A sheet-steel control box stands on a vehicle's deck and must be held down at both ends, yet come off for repair. The box is 195 long, 68 deep and 164 high, with 1.5 mm walls. The deck has an M5 threaded seat 13 mm out from each end wall; one lies 41 mm behind the plane of the box's front, the other 55. Someone may push with 200 N against the front at its top edge. Each box needs two of these holding pieces, 200 a year, for outdoor use.

The push tips the box about its rear edge, which lies 27 and 13 mm behind the screws. The harder-loaded screw holds 200 x 164 x 27 / (27² + 13²) = 986 N. That bends the foot over the 13 mm between screw and wall.

A tab 26 wide and 4 thick has 69 mm3 at its root, so it sees 986 x 13 / 69 = 185 MPa, inside S235. At 3 mm it would reach about 330 MPa and bend. How the box's 1.5 mm wall takes the same moment is to be tested.

The foot is a flat 26 mm square, laser-cut and welded to the end wall along its straight edge. Its hole sits in the middle and is 6 mm across, so an M5 screw has 1 mm of play to find its seat. The two free corners have 2 mm radii.

The part in build123d (millimetres):

```python
"""Box foot."""

from build123d import *

CLEAR = {3: 3.4, 4: 4.5, 5: 5.5, 6: 6.6, 8: 9, 10: 11, 12: 12.5, 16: 17}
BOX_LUG_T = 4
BOX_FOOT = 26


def R(size):
    return fillet, size


def outline(*corners):
    """A sketch through corners (u, v); a third entry R(..) rounds that corner."""
    points = [c[:2] for c in corners]
    clockwise = sum(a[0] * b[1] - a[1] * b[0] for a, b in zip(points, points[1:] + points[:1])) < 0
    with BuildSketch() as sketch:
        Polygon(*(points[::-1] if clockwise else points), align=None)
        for u, v, (feature, size) in (c for c in corners if len(c) == 3):
            feature(sketch.vertices().sort_by_distance((u, v, 0))[0], size)
    return sketch.sketch


def symmetric(*corners):
    """An outline from its half on the +u side."""
    return outline(*corners, *[(-c[0], *c[1:]) for c in reversed(corners)])


def pad(sketch, plane, depth, mode=Mode.ADD):
    extrude(plane * sketch, depth, dir=plane.z_dir, mode=mode)


def pins(points, d, z0, z1, plane=Plane.XY, mode=Mode.ADD):
    with BuildSketch() as sketch:
        with Locations(*points):
            Circle(d / 2)
    pad(sketch.sketch, plane.offset(z0), z1 - z0, mode)


def holes(points, d, z0, z1, plane=Plane.XY):
    pins(points, d, z0, z1, plane, Mode.SUBTRACT)


MIDDLE = [(0, 0)]

half = BOX_FOOT / 2
with BuildPart() as foot:
    pad(symmetric((half, -half), (half, half, R(2))), Plane.XY, BOX_LUG_T)
    holes(MIDDLE, CLEAR[5] + 0.5, 0, BOX_LUG_T)

result = foot.part
```
